In a component taping machine, a turret with nozzles on a 110 mm radius rises 5 mm, turns one step and sinks again, up to 7,200 times an hour. The quill is the sliding sleeve that carries the turret's spindle. Heights are from the underside of the lower bush, with the quill down.

- Guides: PTFE-lined bushes of 40 mm bore, at 0 to 12 and 275 to 305 mm. The column ends at 305 mm.
- Spindle bearings: two 6804 (20 x 32 x 7 mm), at -4 to 3 and 309 to 316 mm. The upper locates, the lower floats. A 25 mm sleeve turns between them.
- A clamp collar grips the quill at 73.5 to 90.5 mm, lifts it and stops it turning.
- A valve ring at 318 mm rests on three 5 mm springs and is held by three 3 mm pins, alternating on a 24 mm radius.
- Allow for a jam load of 550 N, sideways at the lower bearing.
- Quantity: 60 a year.

Any tilt of the quill shows up at the nozzles, so the fit in the bushes comes first. The barrel is ground to 39.96 mm, 0.04 mm under the bushes. With their middles 284 mm apart, that play lets a nozzle rise or sink by about 110 x 0.04/284 = 0.015 mm.

It is turned from C45 and gun-drilled. PTFE-lined bushes do not need a hardened barrel. When raised, the quill still fills about 10 mm of the lower bush, so the jam load gives 550/(40 x 10) = 1.4 MPa.

The 28 mm bore clears the turning sleeve by 1.5 mm all round and leaves a 2 mm shoulder for the bearings' outer rings. The upper seat is a press fit. The lower is a sliding fit and 8 mm deep for a 7 mm bearing, which lets that one float.

Springs and pins on a 24 mm radius lie outside the barrel, so the top has a 60 mm flange. It is 10 mm thick and stops 1 mm above the column when the quill is down.

CAD program (build123d, mm):

```python
"""Quill. Its lower end is at z = 0, which is -4 mm in the brief's heights."""

from math import cos, radians, sin
from build123d import *

QUILL_Z = 680
QUILL_D = 40
QUILL_PLAY = 0.04
QUILL_BORE = 28
QUILL_TOP = 1000
BEARINGS = {"698": (8, 19, 6), "6001": (12, 28, 8), "6002": (15, 32, 9), "6804": (20, 32, 7)}
BEARING_PRESS, PIN_PRESS = 0.01, 0.02
ADD, CUT = Mode.ADD, Mode.SUBTRACT
WAYS = {"+X": (1, 0, 0), "-X": (-1, 0, 0), "+Y": (0, 1, 0), "-Y": (0, -1, 0), "+Z": (0, 0, 1), "-Z": (0, 0, -1)}


def across(axis, height):
    """The sketch plane square to an axis. Its coordinates are (y, z) for X, (x, z) for Y and (x, y) for Z."""
    return {"X": Plane.YZ.offset(height), "Y": Plane.XZ.offset(-height), "Z": Plane.XY.offset(height)}[axis]


def rod(d, axis, start, end, centres=((0, 0),), mode=ADD):
    with BuildSketch(across(axis, min(start, end))) as section:
        with Locations(*centres):
            Circle(d / 2)
    extrude(section.sketch, abs(end - start), dir=WAYS[f"+{axis}"], mode=mode)


def bore(d, axis, start, end, centres=((0, 0),)):
    rod(d, axis, start, end, centres, CUT)


def revolved(profile, mode=ADD):
    """Revolves (radius, z) corners about Z."""
    with BuildSketch(Plane.XZ) as section:
        with BuildLine():
            Polyline(*profile, close=True)
        make_face()
    revolve(section.sketch, Axis.Z, mode=mode)


def turned(start, *steps, hole=0, edge=0):
    """A stepped round body along Z. A step is (d, to) or, for a cone, (d, end d, to); edge chamfers both ends."""
    profile, z = [], start
    for step in steps:
        profile += [c for c in ((step[0] / 2, z), (step[-2] / 2, step[-1])) if c not in profile]
        z = step[-1]
    if edge:
        first, last = profile[0][0], profile[-1][0]
        profile = [(first - edge, start), (first, start + edge), *profile[1:-1], (last, z - edge), (last - edge, z)]
    revolved([(hole / 2, start), *profile, (hole / 2, z)])


def polar(radius, angle):
    return radius * cos(radians(angle)), radius * sin(radians(angle))


def circle_of(count, radius, first=0):
    return [polar(radius, first + 360 * k / count) for k in range(count)]


def seat_d(number):
    return BEARINGS[number][1] - BEARING_PRESS


def bearing_seat(number, start, centre=(0, 0)):
    bore(seat_d(number), "Z", start, start + BEARINGS[number][2], [centre])


VALVE_SPRING_R = 24
QUILL_FLANGE_T = 10
FLOATING_SEAT = 32

length = QUILL_TOP - QUILL_Z
with BuildPart() as p:
    turned(0, (QUILL_D - QUILL_PLAY, length - QUILL_FLANGE_T), (60, length), hole=QUILL_BORE, edge=0.8)
    bore(FLOATING_SEAT, "Z", 0, 8)  # H6: the lower bearing floats endwise
    bearing_seat("6804", length - 7)
    bore(5.5, "Z", length - 6, length, circle_of(3, VALVE_SPRING_R, 60))
    bore(3 - PIN_PRESS, "Z", length - 7.5, length, circle_of(3, VALVE_SPRING_R))

result = p.part
```
